A drone's battery is strapped onto a flat metal plate, and one of these on each side holds the strap.

- Strap: 15 mm webbing.
- Battery: up to 31 mm wide with edges rounded to 2 mm or more, centred, its underside 2 mm above the plate.
- Plate: two M2 threads, 16.4 mm from the centre plane and 15.4 mm apart along the craft. Screws are driven from above.
- Crash load: 110 N straight up through the webbing, at each anchor.
- Used outdoors in dry weather, 0 to 40 °C.
- A frame screw with a 3.6 mm head stands 24.7 mm from the centre plane, midway between the threads; keep it reachable.
- A countersunk M2 screw with a 4 mm head lies flush in the plate 18 mm from the centre plane, also midway between the threads; keep its socket open to a key from above.
- 20,000 a year, two per drone, the same part on both sides.

The 110 N pull sets the section over the strap slot. I mill the part from 7075-T6 and anodise it.

The upright wall is 2.2 mm thick and 10 high, with a 17 × 3.2 mm slot for the webbing. The bar above the slot is 2.8 mm high: 110 × 17 / 4 / (2.2 × 2.8² / 6) = 163 MPa, about a third of yield.

The wall stands 4 mm outboard of the screws, so the foot pries on its inner edge. The two screws share 110 × 6.2 / 2.2 = 310 N, or 155 N each, which M2 steel carries. The foot is 1.5 mm thick, and a 1.5 mm gusset at each end stiffens it against the wall. The gussets slope back 30° from upright to clear the battery's rounded edge.

A 9.6 mm gap under the slot splits the foot in two and leaves the countersunk screw open to its key. The part is symmetrical end to end, so turning it round serves the other side.

CAD program (CadQuery, mm):

```python
"""Strap anchor."""

import math
import cadquery as cq

M2_CLEAR = 2.2
ANCHOR_IN, ANCHOR_OUT, ANCHOR_L, ANCHOR_H, ANCHOR_WALL, ANCHOR_FOOT, GUSSET_T, GUSSET_ANGLE = 14.2, 21.5, 25.6, 10, 2.2, 1.5, 1.5, 30
ANCHOR_GAP, ANCHOR_R, ANCHOR_SHOULDER = 9.6, 1.6, 3
STRAP_SLOT = (17, 3.2, 5.6)  # for 15 mm webbing: length, height, middle
ANCHOR_SCREWS = [(16.4, -7.7), (16.4, 7.7)]

inner = ANCHOR_OUT - ANCHOR_WALL
toe = ANCHOR_H - (inner - ANCHOR_IN) / math.tan(math.radians(GUSSET_ANGLE))

body = (
    cq.Workplane("XY")
    .box(ANCHOR_OUT - ANCHOR_IN, ANCHOR_L, ANCHOR_H, centered=(False, True, False))
    .edges("|Z")
    .fillet(1)
    .translate((ANCHOR_IN, 0, 0))
)
slope = (
    cq.Workplane("XZ")
    .polyline([(ANCHOR_IN, toe), (inner, ANCHOR_H), (ANCHOR_IN, ANCHOR_H)])
    .close()
    .extrude(ANCHOR_L, both=True)
)
pocket = (
    cq.Workplane("XY")
    .box(inner, ANCHOR_L - 2 * GUSSET_T, ANCHOR_H, centered=(False, True, False))
    .edges("|Z")
    .fillet(ANCHOR_R)
    .translate((0, 0, ANCHOR_FOOT))
)
shoulders = (
    cq.Workplane("XY")
    .box(ANCHOR_OUT, ANCHOR_L, ANCHOR_H, centered=(False, True, False))
    .edges("|X and >Z")
    .fillet(ANCHOR_SHOULDER)
)
slot = (
    cq.Workplane("YZ")
    .center(0, STRAP_SLOT[2])
    .slot2D(STRAP_SLOT[0], STRAP_SLOT[1])
    .extrude(ANCHOR_OUT)
)
gap = cq.Workplane("YZ").rect(ANCHOR_GAP, 2 * STRAP_SLOT[2]).extrude(ANCHOR_OUT)
screws = (
    cq.Workplane("XY")
    .pushPoints(ANCHOR_SCREWS)
    .circle(M2_CLEAR / 2)
    .extrude(ANCHOR_FOOT, both=True)
)

result = (
    body.cut(slope)
    .cut(pocket)
    .intersect(shoulders)
    .cut(slot.union(gap))
    .cut(screws)
)
```
